We need a 24-tooth pulley for the 5 mm pitch, round-tooth (HTD) belts in a robot's arm. The belts are 9 mm wide. Five go into each robot, 2,000 a year.

It sits on a Ø12 shaft end, 13 mm long, with a 4 mm wide key whose top stands 7.5 mm from the axis and whose straight flanks are 8 mm long. On one of the shafts its open end stands against the inner ring of a 12 × 24 × 6 ball bearing; the outer ring and the housing round it are flush with that ring and don't turn with the pulley. Each belt runs on two pulleys that are mounted facing opposite ways, and it is slipped on from the side. On one of the three belts the second pulley is a 48-tooth one, with its own flange on the opposite side. Torque is 1.3 N m, with peaks of 3.8, at up to 6,000 rpm in both directions. The pulley must not creep along the shaft, and it has to come off for a belt change.

Speed is high and torque small, so I keep the inertia down with aluminium 6061-T6. The blank is turned from bar, the grooves are milled, the keyway is broached, and the whole is anodised.

The toothed face is 11 mm wide for the 9 mm belt. It has a flange, 1.5 mm thick and Ø42, at one end only. The belt slips on over the open end, and because the two pulleys of a drive face opposite ways, their flanges hold both its edges. A boss on the open end, Ø15 and 0.5 mm high, meets only the bearing's inner ring and keeps the teeth off the parts round it.

The key carries the torque: 3.8 N m at 6.6 mm is 576 N, on a flank of 1.8 × 8 mm, or 40 MPa. An M4 set screw presses on the key and stops creep. At 8 mm long it ends 15.5 mm from the axis, below the groove bottoms at 16.4, so the belt runs clear over it.

The part in CadQuery (millimetres):

```python
"""Pulley."""

import math
import cadquery as cq

MOTOR_SHAFT = 12
KEY_SIZE = 4
KEY_TOP = 7.5
BELT_PITCH = 5
SMALL_TEETH = 24
GROOVE_DEPTH, GROOVE_R, GROOVE_TIP_R = 2.1, 1.65, 0.5  # for the H5M tooth of ISO 13050: 3.05 wide, with a root fillet of 0.43
PULLEY_FACE, PULLEY_RIM, PULLEY_BOSS = 11, 1.5, 0.5
PULLEY_SET, KEYWAY_TOP = PULLEY_BOSS + PULLEY_FACE / 2, KEY_TOP + 0.3
PULLEY_TAP = 4


def tip_radius(teeth):
    return round(teeth * BELT_PITCH / math.pi / 2 - 0.57, 2)


def groove_centres(teeth):
    """Of a groove on the x axis: the centre of its round bottom, and of the rounded tooth tip on its +y side."""
    bottom, tip = tip_radius(teeth) - GROOVE_DEPTH + GROOVE_R, tip_radius(teeth) - GROOVE_TIP_R
    angle = math.acos((bottom ** 2 + tip ** 2 - (GROOVE_R + GROOVE_TIP_R) ** 2) / (2 * bottom * tip))
    return cq.Vector(bottom, 0), cq.Vector(tip * math.cos(angle), tip * math.sin(angle))


def grooves(teeth, z0, z1):
    bottom, tip = groove_centres(teeth)
    inward, outward = (bottom - tip).normalized(), tip.normalized()
    flank, corner, land = (tip + way.normalized() * GROOVE_TIP_R for way in (inward, inward + outward, outward))
    mouth = land + outward * 4
    groove = (
        cq.Workplane("XY", origin=(0, 0, z0))
        .moveTo(mouth.x, mouth.y)
        .lineTo(land.x, land.y)
        .threePointArc((corner.x, corner.y), (flank.x, flank.y))
        .threePointArc((bottom.x - GROOVE_R, 0), (flank.x, -flank.y))
        .threePointArc((corner.x, -corner.y), (land.x, -land.y))
        .lineTo(mouth.x, -mouth.y)
        .close()
        .extrude(z1 - z0)
        .val()
    )
    return (
        cq.Workplane("XY")
        .polarArray(0, 180 / teeth, 360, teeth)
        .eachpoint(lambda loc: groove.moved(loc))
    )


r, bore, rim = tip_radius(SMALL_TEETH), MOTOR_SHAFT / 2, PULLEY_BOSS + PULLEY_FACE
pulley_profile = [
    (bore + 0.3, 0),
    (7.5, 0),
    (7.5, PULLEY_BOSS),
    (r, PULLEY_BOSS),
    (r, rim),
    (r + 2.5, rim),
    (r + 2.5, rim + PULLEY_RIM),
    (bore + 0.3, rim + PULLEY_RIM),
    (bore, rim + PULLEY_RIM - 0.3),
    (bore, 0.3),
]

keyway = cq.Workplane("XY", origin=(0, 0, -1)).box(
    KEYWAY_TOP, KEY_SIZE, 2 * PULLEY_FACE + 1, centered=(False, True, False)
)

# set screw
set_screw = cq.Workplane("YZ", origin=(4, 0, PULLEY_SET)).circle(PULLEY_TAP / 2).extrude(r)

pulley = (
    cq.Workplane("XZ")
    .polyline(pulley_profile)
    .close()
    .revolve(360, (0, 0, 0), (0, 1, 0))
    .cut(grooves(SMALL_TEETH, -1, rim))
    .cut(keyway)
    .cut(set_screw)
)

result = pulley
```
